This part joins a robot vacuum's tyre to its steel axle. Measure z along the axle from the gear case's wheel-side face.

The axle is 4.96 mm across up to z 19, knurled from 11 to 17, with a 2 mm tip that runs on to 21.7. The rubber tyre spans z 1.5 to 21.5. Its bore is 55.2 mm at mid-width, with a groove there 0.8 mm deep and about 2.4 mm wide, and 18 slots, 1.4 to 1.6 mm wide and 0.75 mm deep, from the groove to the back edge. It should sit stretched by 0.4 mm a side.

On the case, a dust rim of 24.6 mm outer radius stands up to z 4.5, and a 13 mm bearing neck to z 4. Neither may touch. The wheel carries 20 N and up to 0.69 N·m, among hair and grit. Keep it well below the 52 g of a solid disc. We need 200,000 a year.

Moulding the hub in ABS straight round the axle saves a press fit. The knurl carries 0.69 N·m / 2.48 mm = 278 N over about 93 mm², or 3 MPa.

The rim is 56 mm across at mid-width, 0.4 mm a side over the tyre's bore. A 0.8 mm bead fills the tyre's groove and stops it walking off. Eighteen keys behind the bead take the drive, at 0.69 / 0.028 / 18 = 1.4 N each.

The outer face is closed against hair. Behind it the hub is cored to a 2.4 mm shell with nine spokes, 1.2 mm thick at their open edge, which brings it to about 18 g. The spokes stop at z 7 and the boss at z 5, so they clear the dust rim by 2.5 mm and the neck by 1 mm. Behind the spokes the shell is only 1.9 to 1.7 mm thick, which leaves 1.6 mm round the dust rim. The rim's outside drafts both ways from the bead, where the mould parts.

The part in build123d (millimetres):

```python
"""Hub."""

import math
from build123d import *

def slope(angle):
    return math.tan(math.radians(angle))


DRAFT = 0.6
ROOT_R = 0.5  # where a moulded wall meets its floor
TYRE_W = 20
TYRE_MID = 11.5
LUGS = 18  # as many as the slots in the tyre's bore
HUB_R = 28
HUB_FRONT, HUB_BACK = TYRE_MID + TYRE_W / 2, TYRE_MID - TYRE_W / 2
HUB_EDGE = 0.5
HUB_WALL = 2.4
HUB_BOSS_D, HUB_BOSS_END = 10, 5
HUB_RIBS, HUB_RIB_T, HUB_RIB_END = 9, 1.2, 7
BEAD_W, BEAD_H = 2.4, 0.8  # ring that keeps the tyre from walking off
KEY_W = 1.4  # ribs that drive the tyre, one in each of its slots
WHEEL_BUSH = (5, 9, 5)
JOURNAL_PLAY = 0.04
AXLE_D = WHEEL_BUSH[0] - JOURNAL_PLAY
TIP_D = 2
AXLE_HEAD = 19


def level(z):
    return Plane.XY.offset(z)


def drafted(sketch, start, end, angle=DRAFT, end_r=0):
    """The sketch, drawn from level start up or down to level end; it narrows by the draft, and its far edge may be rounded."""
    root = Plane((0, 0, start), z_dir=(0, 0, end - start))
    prisms = []
    for region in sketch.faces():
        with BuildPart() as prism:
            extrude(level(start) * region, abs(end - start), dir=root.z_dir)
            draft(prism.faces().filter_by(lambda face: abs(face.normal_at().Z) < 0.5), root, angle)
            if end_r:
                fillet(prism.faces().sort_by(Axis(root.origin, root.z_dir))[-1].edges(), end_r)
        prisms.append(prism.solid())
    return Part(prisms)


def corners_near(sketch, *spots):
    return [sketch.vertices().sort_by_distance((*spot, 0))[0] for spot in spots]


lean = slope(DRAFT)
mouth, neck = HUB_R - HUB_WALL + ROOT_R, HUB_BOSS_D / 2 - ROOT_R
with BuildPart() as hub:
    with BuildSketch(Plane.XZ) as section:
        with BuildLine():
            Polyline(
                (TIP_D / 2, HUB_FRONT), (HUB_R - lean * TYRE_W / 2, HUB_FRONT),
                (HUB_R, TYRE_MID + BEAD_W / 2), (HUB_R + BEAD_H, TYRE_MID + BEAD_W / 2 - BEAD_H / 2),
                (HUB_R + BEAD_H, TYRE_MID - BEAD_W / 2), (HUB_R, TYRE_MID - BEAD_W / 2),
                (HUB_R - lean * TYRE_W / 2, HUB_BACK), (mouth + lean * TYRE_W / 2, HUB_BACK), (mouth, HUB_RIB_END),
                (neck, HUB_RIB_END), (neck - lean * TYRE_W / 2, HUB_BOSS_END),
                (AXLE_D / 2, HUB_BOSS_END), (AXLE_D / 2, AXLE_HEAD), (TIP_D / 2, AXLE_HEAD), close=True)
        make_face()
        fillet(corners_near(section, (HUB_R, HUB_FRONT), (HUB_R, HUB_BACK)), HUB_EDGE)
        fillet(corners_near(section, (mouth, HUB_RIB_END), (neck, HUB_RIB_END)), 0.3)
    revolve(axis=Axis.Z)
    # Pockets that leave the spokes
    with BuildSketch(mode=Mode.PRIVATE) as pockets:
        Circle(HUB_R - HUB_WALL)
        Circle(HUB_BOSS_D / 2, mode=Mode.SUBTRACT)
        with PolarLocations(HUB_R / 2, HUB_RIBS):
            Rectangle(HUB_R, HUB_RIB_T, mode=Mode.SUBTRACT)
        fillet(pockets.vertices(), 2 * ROOT_R)
    add(drafted(pockets.sketch, HUB_RIB_END, HUB_FRONT - HUB_WALL, end_r=ROOT_R), mode=Mode.SUBTRACT)
    # Keys, from the bead to the back edge
    with BuildSketch(mode=Mode.PRIVATE) as keys:
        with PolarLocations(HUB_R - 0.05, LUGS):
            Rectangle(2 * BEAD_H, KEY_W)
    add(drafted(keys.sketch, TYRE_MID - BEAD_W / 2, HUB_BACK + HUB_EDGE))

result = hub.part
```
